Background: in a hand chain hoist, two equal intermediate shafts share the load between the drive shaft and the chain wheel's gear. This is one of them. Lengths run from the outer bush's flange face.

- Runs in two greased, hardened bushes of 12 mm bore, 5.9 mm long. Their flange faces are at 0 and 35 mm. Free space ends at -6 and 41.2 mm.
- Drives a gear of module 1.75, 22 teeth, 25° pressure angle, profile shift -0.25 and tip diameter 41 mm, lying from 14.6 to 34.6 mm, at 28 mm centres.
- Takes its torque from a separate 24-tooth wheel, 11 mm wide, next to the outer bush. The wheel goes on from that end, and its bore will be made to suit.
- Torque 41 N m at rated load, 61 N m at proof; slow, intermittent turning.
- 40,000 a year.

At 28 mm centres and module 1.75 the two gears share 32 teeth, so this one has 10. So few teeth would be undercut at 25°; a profile shift of +0.25 prevents that and balances the mate's -0.25. The tooth force is 41 N m / 8.75 mm = 4.7 kN, which calls for case-hardened 16MnCr5.

The teeth are hobbed straight through, 34.6 mm long, and so leave 0.4 mm of end play between the flanges. Over the outer 11 mm their tips are turned down from 21.4 to 17.5 mm. These low teeth carry the wheel like a spline, and the step behind them is its shoulder. One hobbing pass thus makes both gear and coupling, and no larger wheel stands in the hob's way.

The journals are 11.9 mm, for 0.1 mm of play. They are smaller than the 14 mm tooth root, so the hob runs out freely over both ends. Chamfers of 0.4 mm lead them into the bushes.

CAD program (CadQuery, mm):

```python
"""Compound pinion. Its axis is z; the outer bush's flange face lies at z = -55, so lengths from that face are z + 55."""

from math import acos, cos, degrees, pi, radians, sin, tan
import cadquery as cq

PLATE_IN, PLATE_T, COVER_T = 14, 4, 2
PLATE_OUT = PLATE_IN + PLATE_T
GEAR_BUSH = (12, 16, 2)
BUSH_PLAY = 0.1
GEAR_COVER_H = 45
SMALL_GEAR, LOAD_GEAR = (1.75, 10, 0.25, 25, 21.4), (1.75, 22, -0.25, 25, 41)
CENTRES = SMALL_GEAR[0] * (SMALL_GEAR[1] + LOAD_GEAR[1]) / 2
BACKLASH = 0.1
WHEEL_Z = -54.8
WHEEL_W = 11
WHEEL_SEAT = 17.5


def polar(r, angle):
    return r * cos(radians(angle)), r * sin(radians(angle))


def turned(profile):
    """A solid about z from its half section (r, z)."""
    return cq.Workplane("XZ").polyline(profile).close().revolve(360, (0, 0, 0), (0, 1, 0))


def toothed(gear, z0, width, backlash=BACKLASH):
    """An involute spur gear with a tooth on x and round roots."""
    m, z, shift, angle, tip_d = gear
    a = radians(angle)
    base, tip, root = m * z / 2 * cos(a), tip_d / 2, m * (z / 2 + shift - 1.25)
    half = lambda r: degrees((pi / 2 + 2 * shift * tan(a) - backlash / m) / z + tan(a) - a - tan(acos(base / r)) + acos(base / r))
    foot = max(base, root + 0.3 * m)
    flank = [(r, half(r)) for r in (foot + (tip - foot) * (k / 4) ** 1.5 for k in range(5))]
    outline = cq.Workplane("XY", origin=(0, 0, z0)).moveTo(*polar(foot, -flank[0][1]))
    for turn in (k * 360 / z for k in range(z)):
        up = [polar(r, turn - h) for r, h in flank]
        down = [polar(r, turn + h) for r, h in reversed(flank)]
        outline = (
            outline.spline(up[1:], includeCurrent=True)
            .threePointArc(polar(tip, turn), down[0])
            .spline(down[1:], includeCurrent=True)
            .threePointArc(polar(root, turn + 180 / z), polar(foot, turn + 360 / z - flank[0][1]))
        )
    return outline.close().extrude(width)


PIN_R = (GEAR_BUSH[0] - BUSH_PLAY) / 2
SMALL_GEAR_Z = WHEEL_Z + WHEEL_W, -PLATE_OUT - GEAR_BUSH[2] - 0.2
GEAR_FLOOR = COVER_T - PLATE_OUT - GEAR_COVER_H
COMPOUND_ENDS = GEAR_FLOOR + 0.7, -PLATE_IN

back, front = COMPOUND_ENDS
seat = turned([(WHEEL_SEAT / 2 - 0.5, 0), (CENTRES, 0), (CENTRES, WHEEL_W), (WHEEL_SEAT / 2, WHEEL_W), (WHEEL_SEAT / 2, 0.5)])
pin = turned([(0, back), (PIN_R - 0.4, back), (PIN_R, back + 0.4), (PIN_R, front - 0.4), (PIN_R - 0.4, front), (0, front)])

result = (
    toothed(SMALL_GEAR, WHEEL_Z, SMALL_GEAR_Z[1] - WHEEL_Z)
    .cut(seat.translate((0, 0, WHEEL_Z)))
    .union(pin)
)
```
